- Insulates the copper wire from the iron in one slot of a servo motor's stator.
- Datum: the shaft's axis, with the slot's centre line along a radius.
- Slot: the mouth is 3 mm wide up to radius 26.5. There the slot opens to 10.2 mm, and it widens evenly to 18 mm at its bottom, radius 37.2. Corners are R0.6 and R1.
- Stack: 50 mm long, with a plastic end plate 3 mm thick and the same opening on each end.
- A wedge 9.4 mm wide later closes the mouth from inside.
- Two coil sides of 49 mm² each and a 3 mm winding lane must still fit.
- Wire-to-iron path along any surface: at least 3 mm, on a 230 V supply.
- Winding at 142 °C, class F; varnished in place.
- 45,000 a year.

Space for copper is short, so the liner is a thin sheet and not a moulding. PET 0.25 mm thick, bought as a class F laminate of film and fleece, suits the temperature, and the fleece soaks up varnish.

One piece covers both walls and the bottom. Its edges fold in under the tooth tips as far as the mouth, which stays open at 3 mm for winding. The wedge then laps each fold by (9.4 − 3)/2 = 3.2 mm, so the path from wire to iron round that edge is over 3 mm.

The liner is 56 mm long. It passes through both end plates, and its ends stand 3 mm beyond the iron for the same reason.

A steel-rule die cuts the flat blank. It is folded hot, the two narrow edges first, and slides in from one end of the stack.

The part in build123d (millimetres):

```python
"""Slot liner. It lines the whole slot, and its flanges run under the teeth's tips as far as the mouth."""

import math
from build123d import *

SHEET_T = 0.5
SHEETS = 100
STACK_L = SHEETS * SHEET_T
STATOR_BORE = 50
SLOTS, TOOTH_W, SLOT_MOUTH, SLOT_FOOT, SLOT_BOTTOM = 9, 8.5, 3, 26.5, 37.2
SLOT_FOOT_R, SLOT_BOTTOM_R = 0.6, 1
SLOT_HALF_ANGLE = 180 / SLOTS
FILM_T, CUFF = 0.25, 3


def tan(degrees):
    return math.tan(math.radians(degrees))


def outline(corners, plane=Plane.XY):
    """A polygon; a corner (x, y, r) is rounded."""
    with BuildSketch(plane) as sketch:
        Polygon(*[c[:2] for c in corners], align=None)
        for r in sorted({c[2] for c in corners if len(c) == 3}):
            fillet([v for v in sketch.vertices() if any(c[2:] == (r,) and math.dist(c[:2], (v.X, v.Y)) < 1e-6 for c in corners)], r)
    return sketch.sketch


def flank(x, inset=0):
    """Half the width of a slot that lies along x, less inset."""
    return x * tan(SLOT_HALF_ANGLE) - (TOOTH_W / 2 + inset) / math.cos(math.radians(SLOT_HALF_ANGLE))


def slot_face(inset=0):
    """A slot along x with its mouth, less inset along its walls."""
    foot, bottom, mouth = SLOT_FOOT + inset, SLOT_BOTTOM - inset, SLOT_MOUTH / 2
    upper = [(STATOR_BORE / 2 - 1, mouth), (foot, mouth), (foot, flank(foot, inset), SLOT_FOOT_R - inset), (bottom, flank(bottom, inset), SLOT_BOTTOM_R - inset)]
    return outline([(x, -y, *r) for x, y, *r in upper] + upper[::-1])


with BuildPart() as liner:
    with BuildSketch():
        add(slot_face())
        add(slot_face(FILM_T), mode=Mode.SUBTRACT)
    extrude(amount=STACK_L / 2 + CUFF, both=True)

result = liner.part
```
